- Lid for the hatch in a robot's back, behind which the arms' cables are plugged together.
- Hatch: a flat face. The opening is 96 mm long and 76 mm wide, with one end a half circle of 38 mm radius and the other square with 6 mm corners. A 12 mm rim runs all round.
- M4 threads, measured from the half circle's centre toward the square end: (60, ±41), (10, ±44) and (-35, ±27).
- It closes on a bead of liquid gasket and comes off when an arm is changed.
- Shirts may brush past it, so no sharp edges.
- 200 a year.

The hatch is flat and nothing loads the lid but a knock, so plain sheet will do. It is laser-cut from 1.9 mm steel. The screws are up to 82 mm apart, which a bead of liquid gasket allows.

The outline follows the outside of the rim, 120 × 100 mm, with a half circle at one end and 18 mm corners at the other. That covers the hatch's face to within about 0.5 mm of its edge, or 1.5 mm at the middle of the square end, where the face bows out a little. The six 4.5 mm holes lie about 6 mm from the edge, in the middle of the rim, so the gasket has room on both sides of them. Low button heads suit the holes.

Tumbling rounds the cut edges before painting.

The model, in CadQuery:

```python
"""Torso cover."""

import cadquery as cq

CLEARANCE = {2: 2.4, 2.5: 2.9, 3: 3.4, 4: 4.5, 5: 5.5, 6: 6.6}
SHEET = 1.9


def mirrored(*spots):
    return [(x, way * y) for x, y in spots for way in ((1, -1) if y else (1,))]


HATCH_WIDTH = 100
HATCH_LENGTH = 70
HATCH_RIM = 12
HATCH_SCREWS = mirrored((60, 41), (10, 44), (-35, 27))


def hatch_outline():
    corner = HATCH_RIM + 6
    r = HATCH_WIDTH / 2
    x, y = HATCH_LENGTH - corner, r - corner
    return (
        cq.Workplane("XY")
        .moveTo(0, r)
        .threePointArc((-r, 0), (0, -r))
        .lineTo(x, -r)
        .tangentArcPoint((HATCH_LENGTH, -y), relative=False)
        .lineTo(HATCH_LENGTH, y)
        .tangentArcPoint((x, r), relative=False)
        .close()
    )


cover = (
    hatch_outline()
    .extrude(SHEET)
    .faces(">Z")
    .workplane(origin=(0, 0, SHEET))
    .pushPoints(HATCH_SCREWS)
    .hole(CLEARANCE[4])
)

result = cover
```
